Long side skin of an oven's cabinet, carrying a control console. Positions are from the panel's middle (right positive, seen from outside) and from the floor.

- Ends meet rounded corner skins at ±885; the top meets the deck's underside at 816. The skirt ends 20 above the floor.
- Console: about 10 kg, hung on four hooks 2 thick and 22 high. They enter level, then drop 8. Seated, they rest at heights 718 and 478, at −8 and 662.
- Its screen, 636 wide over the ears and centred at 327, leans in through the panel between heights 498 and 752.
- An M5 screw from inside locks the console at 627, height 433.
- Indoors; hands and feet touch it. 25 a year.

One sheet of DC01, 2 thick, does the whole side: laser-cut, then folded once. It is 1,770 long. The lower edge turns in by 20, which stiffens the skirt and keeps a raw edge away from feet.

The screen's opening is 650 × 310, centred at 327 and height 608. It leaves 7 at each side of the ears.

Each hook gets a slot 3.4 × 23.4. That is the hook's 2 × 22 with 0.7 of play all round, so the console goes straight in and drops 8, plus the play, onto the slot's lower edge. The bridges between slots and opening are 8.3 wide, enough for about 25 N a hook.

The locking hole is 6.2, wider than the usual 5.5 for M5, because the hooks have play and the screw must still find its thread.

The part in CadQuery (millimetres):

```python
"""Near panel."""

import cadquery as cq

CLEAR = {3: 3.4, 4: 4.5, 5: 5.5, 6: 6.6, 8: 9, 10: 11}
CAB_L = 1870
CAB_H = 800
CORNER_R = 50
FLOOR_GAP = 20  # the skirt hides the castors
SKIN = 2
DECK_T = 4
HEM = 20
TOP = FLOOR_GAP + CAB_H
UNDER = TOP - DECK_T
MID_X = CAB_L / 2
SIDE_L = CAB_L - 2 * CORNER_R
CONSOLE_X, CONSOLE_Z, CONSOLE_L = 1262, TOP - 32, 672
HOOK_ZS = (-70, -310)
HOOK_H = 14
HOOK_DROP = 8
HOOK_PLAY = 0.7
CONSOLE_LOCK = (300, -355)  # one screw from inside locks the console here
CONSOLE_CUT = (650, 310)
CONSOLE_CUT_Z = 608


def span(size):
    return -size / 2, size / 2


def skin(length):
    """A panel with its outside on z = 0, y up from the floor, and its lower edge folded in."""
    return (
        cq.Workplane("YZ")
        .moveTo(UNDER, 0)
        .lineTo(FLOOR_GAP + 2 * SKIN, 0)
        .tangentArcPoint((FLOOR_GAP, -2 * SKIN), relative=False)
        .lineTo(FLOOR_GAP, -HEM)
        .lineTo(FLOOR_GAP + SKIN, -HEM)
        .lineTo(FLOOR_GAP + SKIN, -2 * SKIN)
        .tangentArcPoint((FLOOR_GAP + 2 * SKIN, -SKIN), relative=False)
        .lineTo(UNDER, -SKIN)
        .close()
        .extrude(length / 2, both=True)
    )


console_cut = (
    cq.Workplane("XY")
    .center(CONSOLE_X - MID_X, CONSOLE_CUT_Z)
    .rect(*CONSOLE_CUT)
    .extrude(-SKIN)
    .edges("|Z")
    .fillet(5)
)

slot_h = HOOK_H + HOOK_DROP + 2 * HOOK_PLAY
hook_slots = (
    cq.Workplane("XY")
    .pushPoints(
        [
            (CONSOLE_X - MID_X + x, CONSOLE_Z + z + slot_h / 2)
            for x in span(CONSOLE_L - SKIN)
            for z in HOOK_ZS
        ]
    )
    .rect(SKIN + 2 * HOOK_PLAY, slot_h)
    .extrude(-SKIN)
)

lock_hole = (
    cq.Workplane("XY")
    .center(CONSOLE_X - MID_X + CONSOLE_LOCK[0], CONSOLE_Z + CONSOLE_LOCK[1])
    .circle((CLEAR[5] + HOOK_PLAY) / 2)
    .extrude(-SKIN)
)

result = skin(SIDE_L).cut(console_cut).cut(hook_slots).cut(lock_hole)
```
